Design a closure that keeps air out of a gas purifier for six months of shipping and storage. An installer removes it with a spanner. We use 2,000 a year.

It fits a 1/4 inch male face-seal port. From the port's tip, the nose is 12.2 mm across for 4.8 mm, then comes 9/16-18 UNF thread (14.29 × 1.411 mm). A spanner hexagon begins 15.7 mm down and must stay free. The seal is a loose blind nickel gasket, 11.9 mm across and 0.7 mm thick when squeezed, lying on a round bead of 7.85 mm diameter.

The standard female form has its seat 12.7 mm from the mouth and is 19.05 mm across flats. Tightening takes about 18 N m and loads the gasket with 9.5 kN. The gasket must find its place with the purifier upright or lying down. We test every joint with a helium probe from outside.

The seal load decides the material. The blind end is 3.3 mm thick; as a simply supported disc 12.4 mm across, loaded on the 7.85 mm bead, it bends to about 335 MPa. Annealed 316 would yield, so I use strain-hardened bar with 515 MPa. Hexagon bar of 19.05 mm needs only sawing, turning and drilling.

The thread is 8 mm long and runs out into a 12.8 mm core, with no relief groove for the gasket to drop into. A short cone leads the gasket from the core into a 12.4 mm pocket, 0.7 mm deep, whichever way the purifier lies.

A 1.2 mm hole crosses the cap 9.5 mm from its mouth, between thread and cone, so helium can reach the joint. The mouth stops 3.7 mm short of the port's hexagon.

Silver on thread and floor prevents seizing and lets the floor slide on the gasket, so the gasket need not turn on the bead.

The model, in CadQuery:

```python
"""Cap. Face seal 1/4 female; its silvered floor slides on a blind gasket and presses it on the port's bead."""

from math import cos, radians, tan
import cadquery as cq

THREAD_D = 14.29
FEMALE_L = 12.7
CAP_AF, CAP_CORNERS = 19.05, 21.5
CAP_H, CAP_HEX_H = 16, 13
CAP_CHAMFER = (CAP_CORNERS - CAP_AF) / 2 * tan(radians(30))
CROWN_D, CROWN_R = 17.5, 2
TEST_D, TEST_Z = 1.2, 9.5  # for the helium probe
MOUTH_D, CAP_THREAD_L, CORE_D = 14.6, 8, 12.8
POCKET_D, POCKET_H, FUNNEL_L = 12.4, 0.7, 1.5  # a cone leads the gasket from the core into its pocket


def steps(*rows):
    """Half section of a turned piece, from (diameter, z) corners."""
    return [(d / 2, z) for d, z in rows]


run_out, pocket = CAP_THREAD_L + (THREAD_D - CORE_D) / 2 * tan(radians(30)), FEMALE_L - POCKET_H
section = steps((MOUTH_D, 0), (CAP_AF, 0), (CAP_CORNERS, CAP_CHAMFER), (CAP_CORNERS, CAP_HEX_H - CAP_CHAMFER),
                (CAP_AF, CAP_HEX_H), (CROWN_D, CAP_HEX_H), (CROWN_D, CAP_H), (0, CAP_H), (0, FEMALE_L),
                (POCKET_D, FEMALE_L), (POCKET_D, pocket), (CORE_D, pocket - FUNNEL_L), (CORE_D, run_out),
                (THREAD_D, CAP_THREAD_L), (THREAD_D, (MOUTH_D - THREAD_D) / 2))
hexagon = cq.Workplane("XY").polygon(6, CAP_AF / cos(radians(30))).extrude(CAP_H)
test_hole = cq.Workplane("XZ", origin=(0, 0, TEST_Z)).circle(TEST_D / 2).extrude(CAP_AF, both=True)

cap = (
    cq.Workplane("XZ")
    .polyline(section).close()
    .revolve(360, (0, 0), (0, 1))
    .faces(">Z").edges().fillet(CROWN_R)
    .intersect(hexagon)
    .cut(test_hole)
)

result = cap
```
